Three cranks share the load in a cycloidal reducer. Each is turned by a gear and swings two discs in opposite directions. Heights run from the reducer's motor-side face.

- Tapered bearing cones, 30 mm bore, sit at 10.5–30.5 and 73.5–93.5. A 1.5 mm washer lies between each and the disc space.
- Discs occupy 32–52 and 52–72 and orbit 2.2 mm off the axis, opposed. Sixteen 9 mm rollers run between the crank and each disc's 60 mm bore.
- The gear's hub fills 106–117. It has a 22-tooth spline, module 1.25, 30 mm size, and a 1.5 mm circlip on each side.
- Cones and washers go on over both ends.
- At a start, with even sharing, a disc pushes with up to 36 kN, a cone carries up to 26 kN, and the gear brings 87 N m.
- All three must agree in throw and angle, within 0.012 mm.
- Quantity: 9,000 a year.

Rollers run directly on the crank, so its surface must be as hard as a bearing ring while the core stays tough. That means 16MnCr5, forged near to shape, turned, carburised and ground.

The 60 mm disc bore less two 9 mm rollers leaves eccentrics of 42 mm. They stand 2.2 mm to either side and are ground with the journals in one holding between centres, which keeps throw and angle within the zone. A 4 mm index hole in the short end clocks every cut.

The spline is 29.8 mm over its teeth, so a 30 mm cone slides over it. Below it a 26 mm neck gives the hob its run-out; 87 N m twists it at 25 MPa. Narrow reliefs of 29 mm let the grinding wheel run out at the journals. There 26 kN at 10.9 mm bends the crank at about 120 MPa; the 34 mm waist between the eccentrics sees about the same.

CAD program (build123d, mm):

```python
"""Crankshaft."""

from math import acos, cos, degrees, pi, radians, sin, tan
from build123d import *

EDGE, FINE_EDGE = 0.5, 0.3
LEAD_IN = 1
THROW = 2.2
RING_Z0, RING_Z1 = 32, 72
RING_MID = (RING_Z0 + RING_Z1) / 2
TAPER_BORE, ECCENTRIC_D = 30, 42
JOURNAL_D = TAPER_BORE + 0.02  # n5 in the cones
RELIEF_D, RELIEF_W = 29, 1.2  # run-outs for the grinding wheel, at the journals
WAIST_D, WAIST_W = 34, 2  # and between the eccentrics
WASHER_T = 1.5
TAPER_W = 20
CONE_OFF = RING_Z1 - RING_MID + WASHER_T  # this and the next from the middle of the disc space
SHIM_OFF = CONE_OFF + TAPER_W
CRANK_Z0 = RING_MID - SHIM_OFF
CRANK_Z1 = 121
SPLINE_TEETH, SPLINE_MODULE, SPLINE_ANGLE, SPLINE_D = 22, 1.25, 20, 29.8  # JIS D 2001 spline, 30 x 22 x 1.25
SPLINE_SHIFT = 0.8
NECK_D, NECK_Z0, NECK_Z1, NECK_FILLET = 26, 92, 102, 1  # run-out for the hob
CENTRE_D = 6.5
GEAR_Z, GEAR_W = 106, 14  # the gear's back face, and its width over the teeth
GEAR_RECESS = 3
CLIP_T, CLIP_GROOVE_D, CLIP_GROOVE_W = 1.5, 28.6, 1.6  # DIN 471, 30
CLIP_Z = (GEAR_Z - CLIP_T, GEAR_Z + GEAR_W - GEAR_RECESS)
CLIP_GROOVE_Z = (GEAR_Z - CLIP_GROOVE_W, CLIP_Z[1])
GEAR_TIMING = -2 * 360 / SPLINE_TEETH  # the gear's first tooth stands two splines behind the throw
INDEX_D = 4
INDEX_DEPTH = 5
CRANK_INDEX_R = 9


def polar(r, angle):
    return r * cos(radians(angle)), r * sin(radians(angle))


CRANK_INDEX_AT = [polar(CRANK_INDEX_R, GEAR_TIMING)]


def from_below(places, z):
    return [Plane((x, y, z), z_dir=(0, 0, -1)) for x, y in places]


def section(corners):
    """Half the section of a round piece, from corners (diameter, height) or (diameter, height, chamfer)."""
    points = []
    for before, (d, z, *cut), after in zip(corners[-1:] + corners, corners, corners[1:] + corners[:1]):
        here = Vector(d / 2, z)
        points += [here + (Vector(p[0] / 2, p[1]) - here).normalized() * cut[0] for p in (before, after)] if cut else [here]
    with BuildSketch(Plane.XZ) as half:
        with BuildLine():
            Polyline(*points, close=True)
        make_face()
    return half.sketch


def half_tooth(module, teeth, angle, shift, thinner, r):
    """Half the angle that an involute tooth spans at radius r."""
    base = module * teeth / 2 * cos(radians(angle))
    at_r = acos(min(base / r, 1))
    thickness = module * (pi / 2 + 2 * shift * tan(radians(angle))) - thinner
    return degrees(thickness / (module * teeth) + tan(radians(angle)) - radians(angle) - tan(at_r) + at_r)


def toothed(module, teeth, angle, shift, thinner, tip, root=None):
    """The outline of a wheel with involute teeth, the first on +X."""
    root = root or module * (teeth - 2.5 + 2 * shift)
    foot = max(root - 0.1, module * teeth * cos(radians(angle))) / 2
    radii = [foot + (tip / 2 - foot) * (k / 5) ** 1.5 for k in range(6)]
    left = [polar(r, half_tooth(module, teeth, angle, shift, thinner, r)) for r in radii]
    right = [(x, -y) for x, y in left]
    with BuildSketch(mode=Mode.PRIVATE) as tooth:
        with BuildLine():
            Spline(*left)
            ThreePointArc(left[-1], (tip / 2, 0), right[-1])
            Spline(*right)
            Polyline(right[0], *[(x * 0.9, y * 0.9) for x, y in (right[0], left[0])], left[0])
        make_face()
    with BuildSketch(mode=Mode.PRIVATE) as wheel:
        Circle(root / 2)
        with PolarLocations(0, teeth):
            add(tooth.sketch)
    return wheel.sketch


with BuildPart() as crank:
    revolve(section([
        (0, CRANK_Z0), (JOURNAL_D, CRANK_Z0, LEAD_IN), (JOURNAL_D, NECK_Z0, EDGE), (NECK_D, NECK_Z0), (NECK_D, NECK_Z1), (SPLINE_D, NECK_Z1),
        *[p for z in CLIP_GROOVE_Z for p in ((SPLINE_D, z), (CLIP_GROOVE_D, z), (CLIP_GROOVE_D, z + CLIP_GROOVE_W), (SPLINE_D, z + CLIP_GROOVE_W))],
        (SPLINE_D, CRANK_Z1, EDGE), (0, CRANK_Z1),
    ]), Axis.Z)
    fillet(crank.edges().filter_by(GeomType.CIRCLE).sort_by(SortBy.RADIUS)[:2], NECK_FILLET)
    with BuildSketch(Plane.XY.offset(CRANK_Z1)):
        Circle(JOURNAL_D)
        add(toothed(SPLINE_MODULE, SPLINE_TEETH, SPLINE_ANGLE, SPLINE_SHIFT, 0, SPLINE_D + 0.2), mode=Mode.SUBTRACT)
    extrude(amount=NECK_Z1 - NECK_FILLET - CRANK_Z1, mode=Mode.SUBTRACT)
    for x, outer in ((-THROW, RING_Z0), (THROW, RING_Z1)):
        revolve(Pos(X=x) * section([(0, RING_MID), (ECCENTRIC_D, RING_MID), (ECCENTRIC_D, outer, EDGE), (0, outer)]), Axis((x, 0, 0), (0, 0, 1)))
    with BuildSketch(Plane.XZ):
        for d, z, width in ((RELIEF_D, RING_Z0 - RELIEF_W / 2, RELIEF_W), (WAIST_D, RING_MID, WAIST_W), (RELIEF_D, RING_Z1 + RELIEF_W / 2, RELIEF_W)):
            with Locations((d / 2 + ECCENTRIC_D / 2, z)):
                SlotOverall(ECCENTRIC_D, width)
    revolve(axis=Axis.Z, mode=Mode.SUBTRACT)
    with Locations(Plane.XY.offset(CRANK_Z1), Plane((0, 0, CRANK_Z0), z_dir=(0, 0, -1))):
        Cone(0, CENTRE_D / 2, CENTRE_D / 2 / tan(radians(30)), align=(Align.CENTER, Align.CENTER, Align.MAX), mode=Mode.SUBTRACT)
    with Locations(*from_below(CRANK_INDEX_AT, CRANK_Z0)):
        CounterSinkHole(INDEX_D / 2, INDEX_D / 2 + FINE_EDGE, INDEX_DEPTH, 90)

result = crank.part
```
